Our spraying drone's 40-litre tank needs a closure for its filler. An operator in wet gloves opens it at every refill, so half a turn should be enough.

Datum: the upper face of the pressed gasket, z = 0, up positive, in mm. The gasket is a foam ring, 103 mm outside and 94 mm inside. The neck is 104 mm across. Outside it carries two thread ribs, 108 mm over their tips, each running half a turn with a lead of 10 mm. Their middles climb from z = −11 to z = −6. A push-in breather needs a 10 mm hole in 2.8 mm of material, so that air can replace the liquid that the pumps draw.

The tank holds no pressure beyond sloshing. Pesticide and sun attack everything. The yearly number is 30,000, and the price leaves no room for a tool that unscrews the part.

Polypropylene stands up to the chemicals, but the plain grade turns brittle in the sun, so the cap must be moulded from a UV-stabilised one. It is moulded in one piece.

A full inner thread would need an unscrewing core. Two lugs, each 30° long, do the same work on a two-start neck. Above each lug the roof has a window, through which the mould's other half forms the lug's upper side. The tool then opens straight. At the gasket's face the windows begin 51.4 mm from the axis, so all but the outermost 0.1 mm of the gasket bears on closed roof.

The skirt's bore is 108.8 mm, which clears the ribs by 0.4 mm a side. The lugs reach 1.6 mm in behind them. With a 10 mm lead, 170° lifts the cap 4.7 mm and frees it.

For wet gloves, two bars 92 mm long stand about 9 mm above the roof, and twelve ribs and a flange surround the skirt. The roof is 2.8 mm thick, with the breather's 10 mm hole in its middle.

The model, in CadQuery:

```python
"""Filler cap."""

from math import cos, radians, sin, tan
import cadquery as cq

SHUT_OFF = 4  # lean of the faces on which the halves of a mould meet
NECK_D = 104

CAP_LEAD = 10
CAP_LUG = (15, 30)


def pad(w, h, z0, z1, r, draft):
    """A rectangle with rounded corners extruded from z0 to z1, narrowing by the draft."""
    outline = cq.Sketch().rect(w, h).vertices().fillet(r)
    return cq.Workplane("XY", origin=(0, 0, z0)).placeSketch(outline).extrude(z1 - z0, taper=draft)


def helical_rib(root, tip, z, start, length):
    """A run of thread from the wall at radius root, z high at 0 degrees."""
    wall = root + (root - tip) / 2
    helix = cq.Wire.makeHelix(CAP_LEAD, CAP_LEAD * length / 360, root)
    return (
        cq.Workplane("XZ")
        .polyline([(wall, z - 1.85), (tip, z - 0.8), (tip, z + 0.8), (wall, z + 1.85)])
        .close()
        .sweep(helix, isFrenet=True)
        .rotate((0, 0, 0), (0, 0, 1), start)
        .translate((0, 0, CAP_LEAD * start / 360))
    )


def cap_window(d):
    """The opening through which one of the cap's lugs is moulded."""
    r, floor, top, lean = d / 2, -12.8, 8, tan(radians(SHUT_OFF))
    start, length = CAP_LUG
    ends = [radians(start - 2), radians(start + length + 2)]
    sector = (
        cq.Workplane("XY", origin=(0, 0, floor))
        .polyline([(0, 0)] + [(1.5 * r * cos(a), 1.5 * r * sin(a)) for a in ends])
        .close()
        .extrude(top - floor, taper=-SHUT_OFF)
    )
    return (
        cq.Workplane("XZ")
        .polyline([(r + 0.3, floor), (r + 2.6, floor), (r + 2.8, top), (r + 0.3 - (top - floor) * lean, top)])
        .close()
        .revolve(length + 20, (0, 0, 0), (0, 1, 0))
        .rotate((0, 0, 0), (0, 0, 1), start - 10)
        .intersect(sector)
    )


def screw_cap(d, vent=0):
    """z = 0 bears on the gasket."""
    r = d / 2
    cap = (
        cq.Workplane("XZ")
        .polyline([(vent / 2, 0), (r + 2.4, 0), (r + 2.6, -17), (r + 5.6, -17), (r + 5.3, 2.8), (vent / 2, 2.8)])
        .close()
        .revolve(360, (0, 0, 0), (0, 1, 0))
        .faces(">Z")
        .edges(cq.selectors.RadiusNthSelector(-1))
        .fillet(1.5)
    )
    window = cap_window(d)
    rib = helical_rib(r + 2.4, r + 0.4, -13.18, *CAP_LUG)
    for turn in (0, 180):
        cap = cap.cut(window.rotate((0, 0, 0), (0, 0, 1), turn))
    for turn in (0, 180):
        cap = cap.union(rib.rotate((0, 0, 0), (0, 0, 1), turn))
    return cap


r = NECK_D / 2
ring = cq.Workplane("XY", origin=(0, 0, -17)).circle(r + 10).circle(r + 4).extrude(2.5)
grip = pad(5, 3, -15, 0, 1, 2).val()
grips = cq.Workplane("XY").polarArray(r + 6.8, 0, 360, 12).eachpoint(lambda loc: grip.moved(loc))
bar = pad(92, 3, 2, 12, 1, 2)

result = (
    screw_cap(NECK_D, vent=10)
    .union(ring)
    .union(grips)
    .union(bar.translate((0, -13, 0)))
    .union(bar.translate((0, 13, 0)))
)
```
